This is the push button by which a user resets a tripped motor starter through its closed cover. It slides in a rectangular well, 22.9 × 26.9 mm at the floor, which lies 12 mm below the button's face at rest; the button must stop on that floor after 6 mm. A 4.5 mm plastic rod is fixed in its middle, its end 2 mm below the face. A return spring, 9 mm outside and 7.9 mm inside, presses at that same level round the rod with 2.8 to 4.4 N, and drops into a 9.6 mm cup in the well's floor. The finger's push is at most 20 N. Flame-retardant material is required, for indoor use, at 20,000 a year.

The button is a hollow cap moulded in flame-retardant ABS, the same plastic as its rod can have, so that solvent cement joins the two.

It measures 22.5 × 26.5 mm, which leaves 0.2 mm a side at the well's floor. The skirt is 6 mm deep: it guides the cap, and its edge meets the floor after exactly 6 mm of travel. The skirt is 1.2 mm thick and the face 2 mm, with a 0.6 mm groove that marks the finger pad.

A 7.3 mm boss grips 6 mm of the rod. The rod's end bears directly on the face, so the finger's push does not load the cement; that only holds the spring's few newtons. The boss also centres the spring, with 0.3 mm to spare a side. It reaches 2 mm below the skirt, and at full travel that end enters the cup inside the spring.

CAD program (CadQuery, mm):

```python
"""Button. The origin is in the middle of its face."""

from math import radians, tan
import cadquery as cq

DRAFT = 0.5
BEZEL_WALL = 1.2
BUTTON_W, BUTTON_L, BUTTON_H, BUTTON_T, BUTTON_R, BUTTON_BORDER = 22.5, 26.5, 6, 2, 2, 4
ROD_D = 4.5
ROD_GRIP = 6


def rectangle(w, l, r):
    return cq.Sketch().rect(w, l).vertices().fillet(r)


def block(w, l, root, tip, r=1):
    """A moulded block that narrows by the draft from its root up to its tip."""
    return (
        cq.Workplane("XY", origin=(0, 0, root))
        .placeSketch(rectangle(w, l, r))
        .extrude(tip - root, taper=DRAFT)
    )


def pocket(w, l, floor, mouth, r=1):
    """The steel that forms a moulded pocket, sized at its floor."""
    g = (floor - mouth) * tan(radians(DRAFT))
    return block(w + 2 * g, l + 2 * g, mouth, floor, r + g)


def boss(d, root, tip):
    """A round moulded boss that narrows from its root down to its tip."""
    h = root - tip
    return cq.Workplane(
        obj=cq.Solid.makeCone(
            d / 2, d / 2 - h * tan(radians(DRAFT)), h, cq.Vector(0, 0, root), cq.Vector(0, 0, -1)
        )
    )


pad_x, pad_y = BUTTON_W / 2 - BUTTON_BORDER, BUTTON_L / 2 - BUTTON_BORDER

button = block(BUTTON_W, BUTTON_L, -BUTTON_H, 0, r=BUTTON_R)
button = button.cut(
    pocket(BUTTON_W - 2 * BEZEL_WALL, BUTTON_L - 2 * BEZEL_WALL, -BUTTON_T, -BUTTON_H, r=0.8)
)

# groove round the finger pad
groove = cq.Workplane("XY").placeSketch(rectangle(2 * pad_x, 2 * pad_y, 2)).extrude(-0.6)
pad = (
    cq.Workplane("XY")
    .placeSketch(rectangle(2 * (pad_x - 1.2), 2 * (pad_y - 1.2), 2 - 1.2))
    .extrude(-0.6)
)
button = button.cut(groove.cut(pad))

button = button.union(boss(ROD_D + 2.8, -BUTTON_T, -BUTTON_T - ROD_GRIP))
bore = (
    cq.Workplane("XY", origin=(0, 0, -BUTTON_T - ROD_GRIP))
    .circle((ROD_D + 0.15) / 2)
    .extrude(ROD_GRIP)
)
button = button.cut(bore)

result = button
```
